Between the two chambers of a vane vacuum pump stands a plate that carries both rotors' inner journals and passes gas from stage to stage. Places are (across, up) from the shaft axis, in mm.

- Journals: 19.98 diameter, 1,400 rpm. The first rotor enters 18.5 and ends in a fork, the second enters 13.5 from the other face and ends in a tongue. They overlap by 4.
- Journal loads: 131 N first, 49 N second.
- Chambers: 60 bore, centred 6 below the axis, sealed on the faces by oil.
- Gas leaves the first chamber at (−20, 20) and enters the second at (20, 20), through 10 mm ports.
- M4 screws enter each face by 7 at (±36, −12). M6 tie bolts pass at (±35, 12) and (±27, −33).
- An oil bath at up to 80 °C surrounds it. Air dissolved in bearing oil must not reach the first chamber's inlet side.
- 5,000 a year.

The two shaft ends fix the thickness: 18.5 + 13.5 − 4 = 28 mm. Cast iron serves as plate and plain bearing in one, and its faces grind flat enough for oil to seal them.

Fork and tongue turn in a ring groove 23 mm across and 6 mm wide, fed from the bath by a 3 mm drilling. That leaves whole bearings 12 and 8 mm long. Their pressures are 131 / (20 × 12) = 0.55 MPa and 49 / (20 × 8) = 0.31 MPa.

In the first chamber's face, a recess 24 mm across and 1.5 mm deep lets the bearing oil give up its air. A 3 mm groove leads that air to the outlet port.

The gas ports are blind, 17 mm deep, and a 9 mm cross drilling joins them. A through hole at (20, 20) would connect the first chamber's outlet back to its inlet. The drilling's mouth is threaded M10 × 1 for a plug.

CAD program (CadQuery, mm):

```python
"""Centre plate."""

import cadquery as cq

CLOSE_M6 = 6.4
LEAD_IN = 0.5
OFFSET = 6
CENTRE_T = 28
BLOCK_R, DECK_W, CAST_STOCK = 37, 66, 2
DECK = 31
JOURNAL = 20
OIL_GROOVE_D, OIL_GROOVE_W, OIL_GROOVE_AT = 23, 6, 11.5  # fork and tongue turn in it, between two whole journals
TIE_BOLTS = [(-35, 12), (35, 12), (27, -33), (-27, -33)]
STATOR_SCREWS = [(-36, -12), (36, -12)]
STATOR_THREAD_L = 9
TRANSFER_U = 20
TRANSFER_V = 20
TRANSFER_D = 10
TRANSFER_DEPTH = 17
CROSS_V, CROSS_MOUTH, CROSS_SPOT, CROSS_SPOT_DEPTH, CROSS_THREAD_L, CROSS_DEPTH = 22, 32.5, 11, 9, 11, 54
OIL_WAY = 3
DEGAS_D = 24
DEGAS_DEPTH = 1.5
DEGAS_W = 3
DEGAS_REACH = 25.5
CENTRE_DRAIN = 135
FAR_FACE = cq.Workplane(
    cq.Plane(origin=(0, 0, 0), xDir=(-1, 0, 0), normal=(0, 0, -1))
)  # the second chamber's face, at Z = 0; x runs the other way on it


def iron_casting(length, deck):
    """The section that plates and stators share, as cast: parted at half length, with stock on faces and deck."""
    height = deck + CAST_STOCK
    section = (
        cq.Sketch()
        .push([(0, -OFFSET)])
        .circle(BLOCK_R)
        .reset()
        .push([(0, height / 2)])
        .rect(DECK_W, height)
        .reset()
        .push(TIE_BOLTS + STATOR_SCREWS)
        .circle(6.5)
        .reset()
        .clean()
        .vertices()
        .fillet(3)
        .reset()
    )
    return (
        cq.Workplane("XY", origin=(0, 0, length / 2))
        .placeSketch(section)
        .extrude(length / 2 + CAST_STOCK, taper=1.1)
        .mirror("XY", (0, 0, length / 2), union=True)
    )


def iron_block(length, deck=DECK, bolt_hole=CLOSE_M6):
    envelope = cq.Workplane("XY", origin=(0, deck - 100, 0)).box(100, 100, length, centered=(True, False, False))
    return (
        iron_casting(length, deck)
        .intersect(envelope)
        .copyWorkplane(cq.Workplane("XY", origin=(0, 0, length)))
        .pushPoints(TIE_BOLTS)
        .hole(bolt_hole, length)
    )


def degassing_recess(drain_angle):
    """A bearing's oil gives up its air here before it enters the first stage; the air leaves to the outlet side."""
    return (
        cq.Workplane("XY")
        .circle(DEGAS_D / 2)
        .extrude(DEGAS_DEPTH)
        .pushPoints([(DEGAS_REACH / 2, 0)])
        .slot2D(DEGAS_REACH + DEGAS_W, DEGAS_W)
        .extrude(DEGAS_DEPTH)
        .rotate((0, 0, 0), (0, 0, 1), drain_angle)
    )


face = cq.Workplane("XY", origin=(0, 0, CENTRE_T))

plate = iron_block(CENTRE_T).copyWorkplane(face).pushPoints([(0, 0)]).hole(JOURNAL, CENTRE_T)

# The chamfer at the bore's mouth in the second chamber's face: the corner radius of the second rotor's journal lies in it.
plate = plate.faces("<Z").edges(cq.selectors.NearestToPointSelector((0, 0, 0))).chamfer(LEAD_IN)

plate = plate.cut(degassing_recess(CENTRE_DRAIN).translate((0, 0, CENTRE_T - DEGAS_DEPTH)))

oil_groove = (
    cq.Workplane("XY", origin=(0, 0, OIL_GROOVE_AT - OIL_GROOVE_W / 2))
    .circle(OIL_GROOVE_D / 2)
    .extrude(OIL_GROOVE_W)
)
plate = plate.cut(oil_groove)

# from the bath, which so presses on both ends of each rotor
plate = (
    plate.copyWorkplane(cq.Workplane("YZ"))
    .pushPoints([(0, OIL_GROOVE_AT)])
    .hole(OIL_WAY, BLOCK_R + 1)
)

for side in (face, FAR_FACE):
    plate = (
        plate.copyWorkplane(side)
        .pushPoints(STATOR_SCREWS)
        .cboreHole(3.3, 4, STATOR_THREAD_L, STATOR_THREAD_L + 2)
        .copyWorkplane(side)
        .pushPoints([(-TRANSFER_U, TRANSFER_V)])
        .hole(TRANSFER_D, TRANSFER_DEPTH)
    )

plate = (
    plate.copyWorkplane(cq.Workplane("YZ", origin=(CROSS_MOUTH + CROSS_SPOT_DEPTH, 0, 0)))
    .pushPoints([(CROSS_V, CENTRE_T / 2)])
    .hole(CROSS_SPOT, CROSS_SPOT_DEPTH)
    .copyWorkplane(cq.Workplane("YZ", origin=(CROSS_MOUTH, 0, 0)))
    .pushPoints([(CROSS_V, CENTRE_T / 2)])
    .cboreHole(9, 10, CROSS_THREAD_L, CROSS_DEPTH)  # joins the stages
)

result = plate
```
